Each UV-C lamp of a disinfection robot stands in a plastic bay. Shield the bay's plastic from the light and send that light out of the window.

Depth counts forward from the bay's back wall, height from its floor. The bay is 52 mm wide at the back, 98 at depth 29 and 116 at depth 62. Its ceiling is at 438 and rises outward at 20 degrees; the floor is almost level. The window's panel passes at depth 59 in the middle and 54 at 48 mm to each side. Two 17.5 mm tubes, 21 mm apart, stand at depth 20 from height 5 to 395, and give 12 W of UV-C. Lamp holder and clip are screwed through the back wall with M4 on the centre line, at 428 and 26. A lead passes at 428, 17 mm aside. Two 6 mm rods at depth 40, 17 mm to each side, run through floor and ceiling. Hands wipe in there, and fog gets in. 6,000 a year.

At 48 mm from the tubes the light is about 10 mW/cm², too much for ordinary plastics, so all of the bay gets lined. One blank of 0.5 mm aluminium 1050 folds into a tray: a back 49 mm wide, wings of 33 mm at 54 degrees that throw light past the tubes, and cheeks of 25 mm at 82 degrees that reach to just behind the panel. End flaps cover floor and ceiling, the upper one at the ceiling's 20 degrees, with seams of 0.3 mm to the wings.

Aluminium reflects UV-C well, and this soft grade takes the tight folds. It is laser-cut, then folded with the hems first and the wings last. It is polished, and wiping takes off the film that the fog leaves. It doesn't stop disinfectants with chlorine or strong alkali from etching the bare metal, so the robot may only be filled with one that its maker allows on bare aluminium, and a tray that has gone dull is changed.

Both long edges are hemmed 4 mm, because a wiping hand meets them. The rods pass 8 mm holes in the flaps. The screws that hold lamp holder and clip also hold the tray, so it has no fixings of its own.

The hole for the lamp's 3 mm lead is 9 mm. At 6 mm it would be no wider than the hole in the plastic behind it, and the lead could chafe on the sheet's cut edge and make the tray live. At 9 mm the plastic holds the lead 1.5 mm clear of the edge, and the lamp holder still covers the hole, so no light reaches the plastic there.

The part in CadQuery (millimetres):

```python
"""Mirror. Lines the whole bay. It lies on its back; y runs up the bay, whose floor is at y = 552, and z is the depth."""

import math
import cadquery as cq

WALL = 3  # large mouldings
SIDES = (1, -1)
COLUMN_Z = 531
HEAD_Z = 1050
FRAME_U = 190
WINDOW_HALF = 53.5
BAY_BACK, BAY_FLOOR, BAY_CEILING = 128, 552, 990
BAY_SLOPE = 20
BAY_GAP = 1  # between the rims of bay and flaps and the panel
HOLDER_SCREW_Z = 980
CLIP_Z = 578
LAMP_LEAD_V = 17
ROD_U = 168
ROD_V = 17
MIRROR_T, MIRROR_Z, MIRROR_HALF, MIRROR_WING, MIRROR_ANGLE, MIRROR_BEND = 0.5, (BAY_FLOOR + 1, BAY_CEILING - 1), 24.5, 33, 54, 1
CHEEK, CHEEK_ANGLE = 25, 82  # each wing runs on to the window as a cheek, which hides the bay's wall from the lamp
FLAP_SLOPES, FLAP_SEAM, FLAP_HOLE = (0, BAY_SLOPE), 0.3, 8  # the mirror's end flaps line floor and ceiling, and let the guard rods through
HEM, HEM_BEND = 4, MIRROR_T  # the cheeks' edges are folded back, out of reach of the hand that wipes a mirror or changes a lamp
CLEAR = {3: 3.4, 4: 4.5, 5: 5.5, 6: 6.6, 8: 9, 10: 11}


def sin(angle):
    return math.sin(math.radians(angle))


def cos(angle):
    return math.cos(math.radians(angle))


def tan(angle):
    return math.tan(math.radians(angle))


def mirror_holes():
    return [((0, HOLDER_SCREW_Z), CLEAR[4]), ((0, CLIP_Z), CLEAR[4]), ((LAMP_LEAD_V, HOLDER_SCREW_Z), 9)]  # the last is 3 wider than the bay's own, which keeps the lead off the sheet's edge


MIRROR_R = MIRROR_BEND + MIRROR_T
MIRROR_FLAT = MIRROR_HALF - MIRROR_R * tan(MIRROR_ANGLE / 2)  # half of the back between its bends
MIRROR_KNEE = (MIRROR_HALF + MIRROR_WING * cos(MIRROR_ANGLE), MIRROR_WING * sin(MIRROR_ANGLE))
MIRROR_TIP = (MIRROR_KNEE[0] + CHEEK * cos(CHEEK_ANGLE), MIRROR_KNEE[1] + CHEEK * sin(CHEEK_ANGLE))
MIRROR_SIDE = [(MIRROR_HALF, 0), MIRROR_KNEE, MIRROR_TIP]
FLAPS = list(zip(MIRROR_Z, (-1, 1), FLAP_SLOPES))  # floor and ceiling: height at the back, way from the lamp, slope


def inward(point, before, after):
    """The point a sheet's thickness inside a corner, where the line turns from one angle to another."""
    middle, shift = (before + after) / 2, MIRROR_T / cos((after - before) / 2)
    return (point[0] - shift * sin(middle), point[1] + shift * cos(middle))


def flap_setback(slope):
    """From a flap's corner with the back to either end of its bend."""
    return MIRROR_R * tan(45 - slope / 2)


def wing_end(out, z, way, slope):
    """The height at which a wing stops short of a flap, so far out from the back."""
    return z + way * (out * tan(slope) - (MIRROR_T + FLAP_SEAM) / cos(slope))


def flap(z, way, slope):
    """A flap, drawn with y from its corner with the back; its rim follows the panel."""
    root, crown = flap_setback(slope), (FRAME_U - WALL - BAY_GAP - BAY_BACK) / cos(slope)
    side = [(MIRROR_HALF + root * cos(slope) / tan(MIRROR_ANGLE), root), (MIRROR_KNEE[0], MIRROR_KNEE[1] / cos(slope)),
            (MIRROR_TIP[0] + HEM_BEND, (MIRROR_TIP[1] + HEM_BEND + MIRROR_T) / cos(slope))]
    edge = [*((-x, y) for x, y in side[::-1]), *side]
    underside = cq.Plane(origin=(0, z, 0), xDir=(way, 0, 0), normal=(0, -way * cos(slope), sin(slope)))
    return (
        cq.Workplane(underside)
        .polyline(edge)
        .threePointArc((0, crown), edge[0])
        .close()
        .pushPoints([(s * ROD_V, (ROD_U - BAY_BACK) / cos(slope)) for s in SIDES])
        .circle(FLAP_HOLE / 2)
        .extrude(MIRROR_T)
    )


length, deep, nose, back = HEAD_Z - COLUMN_Z, FRAME_U - BAY_BACK, HEM_BEND + MIRROR_T, -2 * HEM_BEND

# back, wings and cheeks
angles = (0, MIRROR_ANGLE, CHEEK_ANGLE, CHEEK_ANGLE)
lining = [inward(p, before, after) for p, before, after in zip(MIRROR_SIDE, angles, angles[1:])]
half = [*MIRROR_SIDE, *lining[::-1]]
section = [*half, *((-x, y) for x, y in half[::-1])]
mirror_sheet = cq.Workplane("XZ", origin=(0, HEAD_Z, 0)).polyline(section).close().extrude(length)
for corners, radius in ((MIRROR_SIDE[:2], MIRROR_R), (lining[:2], MIRROR_BEND)):
    for x, z in corners:
        for s in SIDES:
            bend = cq.selectors.NearestToPointSelector((s * x, HEAD_Z - length / 2, z))
            mirror_sheet = mirror_sheet.edges(bend).fillet(radius)

# hems
hem = (
    cq.Workplane(cq.Plane(origin=(MIRROR_TIP[0], HEAD_Z, MIRROR_TIP[1]), xDir=(cos(CHEEK_ANGLE), 0, sin(CHEEK_ANGLE)), normal=(0, -1, 0)))
    .moveTo(0, MIRROR_T)
    .threePointArc((nose, back / 2), (0, back - MIRROR_T))
    .lineTo(-HEM, back - MIRROR_T)
    .lineTo(-HEM, back)
    .lineTo(0, back)
    .threePointArc((HEM_BEND, back / 2), (0, 0))
    .close()
    .extrude(length)
)
mirror_sheet = mirror_sheet.union(hem).union(hem.mirror("YZ"))

# end flaps
for z, way, slope in FLAPS:
    root = z - way * flap_setback(slope)
    relief = [(root, -1), (root, MIRROR_R), *((wing_end(out, z, way, slope), out) for out in (MIRROR_R, deep)), (z + way * length, deep), (z + way * length, -1)]
    mirror_sheet = mirror_sheet.cut(cq.Workplane("YZ").polyline(relief).close().extrude(WINDOW_HALF, both=True))
    bend = (
        cq.Workplane("XZ", origin=(0, root, 0))
        .moveTo(0, MIRROR_T / 2)
        .rect(2 * MIRROR_FLAT, MIRROR_T)
        .revolve(90 - slope, (0, MIRROR_R, 0), (way, MIRROR_R, 0))
    )
    mirror_sheet = mirror_sheet.union(bend).union(flap(z, way, slope))

for place, d in mirror_holes():
    mirror_sheet = mirror_sheet.cut(cq.Workplane("XY").moveTo(*place).circle(d / 2).extrude(MIRROR_T, both=True))

result = mirror_sheet
```
